On top of a research mower's mast, a network cable from the host computer meets the mower's own lead. This part holds the joint and keeps pulls off the plugs.

- Mast: upright aluminium tube, 22 mm outside, 19 mm inside; its top end is the datum.
- Coupler: a bought block 34 mm long, 17 mm wide and 16 mm high, with a jack in each end. It lies level, fore and aft, and both jacks must stay free.
- Host cable: 6 mm thick, arriving from behind. It may snag with 40 N in any level direction, and must be quick to fit and free without tools.

Used outdoors in dry weather. Make one.

The cable has to go in by hand and stay in under 40 N, so I put a cleat above the coupler. It is a 6 mm thick upright plate with one closed 6.5 mm hole toward its rear end. A loop of 3 mm cord stays in the hole, and a cable sock on the host cable clips to it with a snap hook, so that sock and cord take the pull before it gets to the plug.

Weaving the cable itself through two slotted holes would do without sock and hook, but it bends too tightly. The post between the holes would be 5.5 mm wide and fold the cable to an inside radius under 3 mm, where a network cable usually needs four times its thickness, 24 mm.

From the sock the cable goes on to its jack in a slack bow of at least 24 mm radius. I leave 300 mm of cable between sock and plug, because a pull from ahead swings the sock round to the front. Cord, hook and the sock's eye may reach 100 mm from the hole. The cable then needs 75 mm for a half turn behind the plug and about 140 mm for the way forward, 215 mm in all.

Below it a box with walls of about 3 mm takes the coupler, which slides in from the end and is glued. The box is 28 mm long, so the coupler stands out 3 mm at each end and the jacks stay free.

A spigot of 18.7 mm, 22 mm long, is glued into the tube. With the cord 28 mm above the tube's end, 40 N bends it with 1.1 N m, under 2 MPa.

A pierced plate, a box and a spigot in one piece, needed once, make it a job for sintered PA12.

CAD program (CadQuery, mm):

```python
"""Mast head. It holds the coupler crosswise. A cord in the hole of its cleat holds the tether's sock, which takes the pull off the plug. x runs aft."""

import cadquery as cq

ON = (True, True, False)
MAST_D = 22
MAST_WALL = 1.5
COUPLER = (34, 17, 16)
HEAD_WALL = 3
CLEAT_H = 16
CORD_HOLE = (6, 6, 6.5)  # x, height above the box, and diameter

half, wide, top = MAST_D / 2 + HEAD_WALL, COUPLER[1] / 2 + 0.15, COUPLER[2] + 2 * HEAD_WALL

head = (
    cq.Workplane("XY")
    .circle((MAST_D - 2 * MAST_WALL - 0.3) / 2)
    .extrude(-MAST_D)
    .faces("<Z")
    .edges()
    .chamfer(1)
)
box = cq.Workplane("XY").box(2 * half, 2 * (wide + HEAD_WALL), top, centered=ON)
pocket = (
    cq.Workplane("XY", origin=(0, 0, HEAD_WALL))
    .box(2 * half, 2 * wide, COUPLER[2] + 0.3, centered=ON)
)
cleat = (
    cq.Workplane("XY", origin=(0, 0, top))
    .box(2 * half, 2 * HEAD_WALL, CLEAT_H, centered=ON)
)
cord_hole = (
    cq.Workplane("XZ", origin=(CORD_HOLE[0], 0, top + CORD_HOLE[1]))
    .circle(CORD_HOLE[2] / 2)
    .extrude(HEAD_WALL, both=True)
)

result = head.union(box).cut(pocket).union(cleat).cut(cord_hole)
```
